A push-along toy's wheels each sit on their own half-axle, and two of these meet end to end in a coupling at the toy's middle. From the inner end, the coupling covers 0 to 18.5 mm, plain 15.6 mm holes in which the axle turns may lie anywhere from 19 to 59 mm, and the wheel's hub starts at 60 mm and ends by 79.3 mm. Coupling and hub drive through four round-nosed ribs, 90° apart, their noses centred 7.07 mm from the axis. Two opposite noses should press: radius 1.95 mm at the hub's inner end, and 1.83 mm at the coupling's mouth growing to 2.0 mm at its bottom. The other two have 1.5 mm. The torque reaches 140 N·mm. Children push the joints together by hand. The toy needs 200,000 axles a year.

The ribs call for four grooves, and the 15.6 mm holes call for a round outside. So the section has four lobes, 6.4 mm wide and 15.2 mm across, which leaves 0.4 mm of play to turn in.

The grooves have a radius of 1.8 mm: the hub's tight ribs press by 0.15 mm, and the loose pair leaves the hollow axle room to bulge. At 140 N·mm two ribs carry 140 / (2 × 7.07) = 10 N each.

It is blow moulded in PP with a 1 mm wall, light and springy. The closed ends are stiff, so the grooves deepen by 0.3 mm toward them over the last 9 mm, and a joint starts easily. The coupling then grips hardest about 9 mm from the axle's end. Between the ends, the 10 mm parison is narrower than the grooves' roots at 10.5 mm, so the mould doesn't crush it there.

At 110 mm the axle stands about 30 mm outside the wheel, more than the hub needs.

The model, in CadQuery:

```python
"""Axle, its outer end on z = 0. Blown: the end with the pinch seam stands out, and the end with the needle hole, from which the brief measures, goes into the coupling."""

from math import sqrt
import cadquery as cq

BORE_D = 15.6  # the plain holes in which the axle turns
BREAK = 0.3  # a broken edge
RUN_PLAY = 0.2  # all round a piece that turns
BLOWN_WALL = 1
RUN_OUT = 9  # a closed end can't spring, so the grip dies away over this length before it
NEEDLE_D = 2.5
PINCH_W, PINCH_H = 1.2, 0.3  # the seam across a blown piece's closed end
AXLE_D, AXLE_L = BORE_D - 2 * RUN_PLAY, 110
LOBE_W, LOBE_EDGE, AXLE_EDGE = 6.4, 1.5, 1.4
GROOVE_R = 1.8
GROOVE_AT = (LOBE_W / 2 + GROOVE_R) * sqrt(2)  # axis to the centre of a groove's round
GROOVE_LEAD = 0.3  # the grooves are so much deeper at the ends


def blown(body, length, edge):
    """That body along Z, with the pinch seam across its lower end."""
    seam = (
        cq.Workplane("XZ")
        .polyline([(-PINCH_W / 2, PINCH_H), (-PINCH_W / 4, 0), (PINCH_W / 4, 0), (PINCH_W / 2, PINCH_H)])
        .close()
        .extrude(AXLE_D / 2 - edge - BREAK, both=True)
    )
    return body(length, edge, 0).union(seam)


def axle_section(inset):
    """Four lobes on the X and Y axes."""
    radius, side, corner = AXLE_D / 2 - inset, LOBE_W / 2 - inset, LOBE_EDGE - inset
    groove = LOBE_W / 2 + GROOVE_R  # where a lobe's flat side meets the groove's round
    flat = sqrt((radius - corner) ** 2 - (side - corner) ** 2)  # where it meets the rounded edge
    tip_x = flat * radius / (radius - corner)
    tip_y = (side - corner) * radius / (radius - corner)

    section = cq.Workplane("XY", origin=(0, 0, PINCH_H + inset)).moveTo(groove, -side)
    for c, s in [(1, 0), (0, 1), (-1, 0), (0, -1)]:

        def at(x, y):
            return (x * c - y * s, x * s + y * c)

        section = (
            section.lineTo(*at(flat, -side))
            .tangentArcPoint(at(tip_x, -tip_y), relative=False)
            .threePointArc(at(radius, 0), at(tip_x, tip_y))
            .tangentArcPoint(at(flat, side), relative=False)
            .lineTo(*at(groove, side))
            .tangentArcPoint(at(side, groove), relative=False)
        )
    return section.close()


def axle_body(length, edge, inset):
    """The grooves deepen toward the rounded ends; an inset gives the hollow."""
    r = GROOVE_R + inset
    cone = cq.Solid.makeCone(r + GROOVE_LEAD, r - GROOVE_LEAD, 2 * RUN_OUT)
    leads = (
        cq.Workplane("XY")
        .polarArray(GROOVE_AT, 45, 360, 4)
        .eachpoint(lambda loc: cone.moved(loc), combine=False)
    )
    return (
        axle_section(inset)
        .extrude(length - PINCH_H - 2 * inset)
        .faces("<Z or >Z")
        .edges()
        .fillet(edge - inset)
        .cut(leads)
        .cut(leads.rotate((0, 0, length / 2), (1, 0, length / 2), 180))
    )


length = AXLE_L
edge = AXLE_EDGE

r, top = NEEDLE_D / 2, length - BLOWN_WALL
flare = BLOWN_WALL - 0.1
needle_hole = (
    cq.Workplane("XZ")
    .moveTo(0, top - 1)
    .lineTo(r + BLOWN_WALL, top - 1)
    .lineTo(r + BLOWN_WALL, top)
    .lineTo(r + flare, top)
    .tangentArcPoint((r, top + flare), relative=False)
    .lineTo(r, length)
    .lineTo(0, length)
    .close()
    .revolve(360, (0, 0), (0, 1))
)

result = (
    blown(axle_body, length, edge)
    .cut(axle_body(length, edge, BLOWN_WALL))
    .cut(needle_hole)
)
```
